Each LED of a toy robot's face must show as its own dot, with no glow leaking to the next. This part does that. It also carries the LED board and a 0.2 mm frosted film, and keeps the visor in place.

Origin: middle of the board's front face; forward is positive.
- LEDs: each eye three by three, centred 8.2 mm to the side and 6.6 up, pitch 4.2 across and 2.7 high. Mouth rows of 3, 2 and 3 at 9.4, 11.4 and 13.4 down, pitch 4.2, the middle row staggered.
- Board: within 16.5 mm each side, with 2.2 mm holes 13 to each side and 4 down.
- Visor: rear edge at +3.5, 46.8 wide and 1.5 thick, from 20.0 up to 19.6 down.
- Head's rear half: two 4.3 mm sockets, 19.8 to each side and 2 up, floors at −13, with 2.2 mm holes for screws from behind.

Yearly need: 100,000.

Black ABS blocks the light, and every hole and boss runs front to back, so the part drops from a two-plate mould.

The base is a 1.4 mm plate, 0.2 mm inside the visor's outline, and it bears on the visor's rear edge. Behind eyes and mouth it thickens to 2.4 mm, which makes each 1.7 mm hole a short tunnel and leaves 1.1 mm over the board for the LEDs. At the closest pitch, 1 mm of black stands between holes at the front.

Two long posts reach back past the board's sides into the head's sockets, where two screws from behind hold the face. The board sits on two short bosses with 1.7 × 5 mm screws. Their pilots are 4.7 mm deep, more than boss and plate together, so a 2.2 mm stub closes each one in front. The film's holes locate on those stubs.

The part in FreeCAD (millimetres):

```python
"""Light mask. A black plate behind the visor with a cell for each LED. It carries the face board and the diffuser, and holds the visor in.
It is drawn where it sits in the robot: the middle of the board's front face lies at (0, -13, 242), z is up and forward is -y."""

import math
import FreeCAD as App
import Part
from FreeCAD import Vector

SIDES = (1, -1)
DRAFT = 1.5
CORE_DRAFT = 0.6
BOSS = 4.2
SMALL_PILOT = 1.55  # into the two long posts, from behind
SHORT_PILOT = 1.3  # small boards
HEAD_MID = 246.5
VISOR_HALF = 23.4
VISOR_LOW = 222.4
VISOR_HIGH = 262
VISOR_FULL = (3.2, 4.1)
VISOR_BACK = 16.5
MASK_SCREWS = [(s * 19.8, 244, 0, 14) for s in SIDES]
EYE_X, EYE_Z, DOT_PITCH, DOT_D = 8.2, 248.6, (4.2, 2.7), 1.7
EYES = [(s * EYE_X + i * DOT_PITCH[0], EYE_Z + j * DOT_PITCH[1]) for s in (-1, 1) for i in (-1, 0, 1) for j in (-1, 0, 1)]
MOUTH = [(i * DOT_PITCH[0], z) for z, row in [(232.6, (-1, 0, 1)), (230.6, (-0.5, 0.5)), (228.6, (-1, 0, 1))] for i in row]
FACE_DEPTH = 13
FACE_SCREWS = [(-13, 238), (13, 238)]


def tan(degrees):
    return math.tan(math.radians(degrees))


def front(x, z, depth):
    """A point seen from the front, with its depth measured forward."""
    return Vector(x, -depth, z)


def rounded(u0, u1, v0, v1, radius, depth, by=0.0):
    """A wire of lines and arcs around a box with round corners, moved inward."""
    centres = [(u1 - radius, v1 - radius), (u0 + radius, v1 - radius), (u0 + radius, v0 + radius), (u1 - radius, v0 + radius)]
    r = radius - by
    corners = []
    for k, (u, v) in enumerate(centres):
        angles = [math.radians(90 * k + turn) for turn in (0, 45, 90)]
        corners.append([front(u + r * math.cos(a), v + r * math.sin(a), depth) for a in angles])
    edges = []
    for corner, following in zip(corners, corners[1:] + corners[:1]):
        edges.append(Part.Arc(*corner).toShape())
        edges.append(Part.LineSegment(corner[-1], following[0]).toShape())
    return Part.Wire(edges)


def prism(outline, start, end, draft=DRAFT):
    """An outline, true at start, drawn to end and narrowing by the draft."""
    return Part.makeLoft([rounded(*outline, start), rounded(*outline, end, abs(end - start) * tan(draft))], True, True)


def cone(at, d, tip, root, draft=CORE_DRAFT):
    """A boss or a cored hole: d across at its tip, growing by the draft toward its root."""
    length = abs(root - tip)
    return Part.makeCone(d / 2, d / 2 + length * tan(draft), length, front(at[0], at[1], tip), Vector(0, tip - root, 0))


def flowing(poles):
    """An edge that flows past the points between its two ends."""
    spans = len(poles) - 2
    curve = Part.BSplineCurve()
    curve.buildFromPolesMultsKnots(poles, [3] + [1] * (spans - 1) + [3], [i / spans for i in range(spans + 1)], False, 2)
    return curve.toShape()


def quadrant(degrees, full):
    """A point of a unit outline that is a circle at fullness 2 and nearly square at 6."""
    c, s = math.cos(math.radians(degrees)), math.sin(math.radians(degrees))
    radius = (abs(c) ** full + abs(s) ** full) ** (-1 / full)
    return radius * c, radius * s


def oval(half, low, high, mid, full):
    """A full oval, widest at mid; full is (below, above)."""
    ring = []
    for degrees in range(0, 360, 12):
        c, s = quadrant(degrees, full[degrees < 180])
        ring.append((c * half, mid + s * (high - mid if degrees < 180 else mid - low)))
    return ring


def screw_holes(screws, pilot):
    """Pilot holes with a lead-in in the bosses."""
    r, lead, holes = pilot / 2, 0.4, []
    forward = Vector(0, -1, 0)
    for x, z, start, depth in screws:
        holes.append(Part.makeCone(r + 0.35, r + 0.04, lead, front(x, z, start), forward))
        holes.append(Part.makeCone(r + 0.04, r + 0.04 - depth * tan(CORE_DRAFT), depth - lead, front(x, z, start + lead), forward))
    return holes


def visor_outline(grow, depth):
    """The visor's outline, creased at its two widest points."""
    ring = oval(VISOR_HALF + grow, VISOR_LOW - grow, VISOR_HIGH + grow, HEAD_MID, VISOR_FULL)
    points = [front(x, z, depth) for x, z in ring]
    middle = len(points) // 2
    return Part.Wire([flowing(points[:middle + 1]), flowing(points[middle:] + points[:1])])


back, cells = VISOR_BACK - 1.4, FACE_DEPTH + 1.1
board = [(*s, FACE_DEPTH, 4.7) for s in FACE_SCREWS]

plate = Part.Face(visor_outline(-0.2, VISOR_BACK)).extrude(Vector(0, VISOR_BACK - back, 0))
solids = []
for dots in (EYES[:9], EYES[9:], MOUTH):
    xs, zs = zip(*dots)
    solids.append(prism((min(xs) - 2, max(xs) + 2, min(zs) - 2, max(zs) + 2, 1.5), back, cells))
solids += [cone(s, BOSS, s[2], back) for s in board + MASK_SCREWS]
solids += [cone(s, BOSS, s[2] + s[3] + 1, VISOR_BACK) for s in board]
mask = plate.multiFuse(solids).removeSplitter()

mask = mask.cut([cone(dot, DOT_D, VISOR_BACK, cells - 1, 1) for dot in EYES + MOUTH])
mask = mask.cut(screw_holes(board, SHORT_PILOT) + screw_holes(MASK_SCREWS, SMALL_PILOT))

result = mask.removeSplitter()
Part.show(result)
```
